- Fixed nut of a hand-cranked screw jack that lifts a harrow.
- Screw: Tr 20 × 4, steel, greased. It turns; the nut doesn't.
- Mounting: in the top end of a steel tube, 45 mm outside and 39 mm inside, cut square. It must never come loose or turn.
- Round that tube slides another with a 46 mm bore, so nothing may stand out past 45 mm.
- Load: 1,500 N pressing the nut down on the tube, and about 3 N m of torque.
- End of travel: washers 30 mm across, on the screw, meet the nut's top and bottom faces.
- Water can get in. Yearly need: 1,000.

Welding is the sure way to stop it turning, so the nut is turned from S235 bar as a plug with a lip. The 38.5 mm spigot drops into the 39 mm bore and centres it. The lip is 41 mm across and 5 mm high, and rests on the tube's end, so the load goes through steel contact: 1,500 N on 126 mm² is 12 MPa. The lip stops 2 mm short of the tube's outside, and the bead lies in that step, inside the sliding tube's bore.

At 30 mm long it holds 7.5 turns of thread. The pressure on the flanks is about 1,500 / (7.5 × 113 mm²) = 1.8 MPa, low enough for greased steel on steel.

The thread is tapped after welding, because the weld's shrinkage would tighten a finished one. Both ends are flat, for the washers to land on.

The model, in FreeCAD:

```python
"""Jack nut."""

import FreeCAD as App
import Part
from FreeCAD import Vector

WALL = 3
INNER_D = 45
SCREW_D = 20
NUT_L = 30
NUT_LIP = 5
NUT_SPIGOT = INNER_D - 2 * WALL - 0.5

lip, spigot = INNER_D / 2 - 2, NUT_SPIGOT / 2  # the weld lies in the step round the lip

body = Part.makeCylinder(lip, NUT_LIP, Vector(0, 0, -NUT_LIP)).fuse(
    Part.makeCylinder(spigot, NUT_L - NUT_LIP, Vector(0, 0, -NUT_L))
)
bore = Part.makeCylinder(SCREW_D / 2, NUT_L + 2, Vector(0, 0, -NUT_L - 1))

result = body.cut(bore).removeSplitter()
Part.show(result)
```
